Please design the cylindrical wall of a cryopump's vacuum vessel. Heights are from the inlet's seal face, radii from the pump's axis.

Below, it stands in a socket of the stainless 304 inlet flange: 407 mm across, floor at 16 mm, rim at 20 mm. The inlet's 400 mm bore must stay clear all the way up. Above, a spun dome meets it edge to edge at 228 mm and will follow its section. On the +y side a relief valve enters radially at 125 mm height, with an 18.9 mm spigot and a shoulder that seats 203 mm from the axis. A cold copper shield, 384 mm across its rivet heads, hangs inside and must not be touched.

All joints are permanent and hold 1e-8 mbar. Atmosphere acts on the outside, 0.1 MPa, and also presses the vessel down on its inlet with 13 kN. The pump is warmed to 80 °C at times. Quantity: 300 a year.

A cylinder of this size can be rolled from sheet without a tool of its own, so the shell is 304 sheet, rolled and closed by one butt seam. 304 welds to the flange of the same steel.

It is 406 mm outside and 400 mm inside. The 3 mm wall keeps the inlet's bore clear and leaves 0.5 mm all round in the 407 mm socket, which a rolled cylinder needs because it is never quite round. Atmosphere puts only 0.1 MPa x 203 / 3 = 7 MPa around the wall. The shield's rivet heads stay 8 mm away.

The length is 228 - 16 = 212 mm. Both ends are square and plain: the lower one stands on the socket's floor, the upper one butts against the dome.

The relief valve's hole is 19 mm, 109 mm above the lower edge. It is drilled after rolling, so that it stays round and the 18.9 mm spigot locates in it for welding.

The model, in CadQuery:

```python
"""Shell, with z = 0 at its lower edge, 16 mm above the inlet's seal face.

SHELL_Z, SEAM_Z and RELIEF_Z are heights from the underside of a 10 mm cover on that face, so they are 10 mm more than from the face itself.
"""

import cadquery as cq

INLET_BORE = 400
INLET_T = 20
COVER_T = 10
WALL = 3
SOCKET = 4
SHELL_D, SHELL_Z, SEAM_Z = INLET_BORE + 2 * WALL, COVER_T + INLET_T - SOCKET, 238
RELIEF_Z = 135
RELIEF_NECK = 19

shell = (
    cq.Workplane("XY")
    .circle(SHELL_D / 2)
    .circle(INLET_BORE / 2)
    .extrude(SEAM_Z - SHELL_Z)
)

relief = (
    cq.Workplane("XZ", origin=(0, SHELL_D / 2, RELIEF_Z - SHELL_Z))
    .circle(RELIEF_NECK / 2)
    .extrude(2 * WALL)
)

result = shell.cut(relief)
```
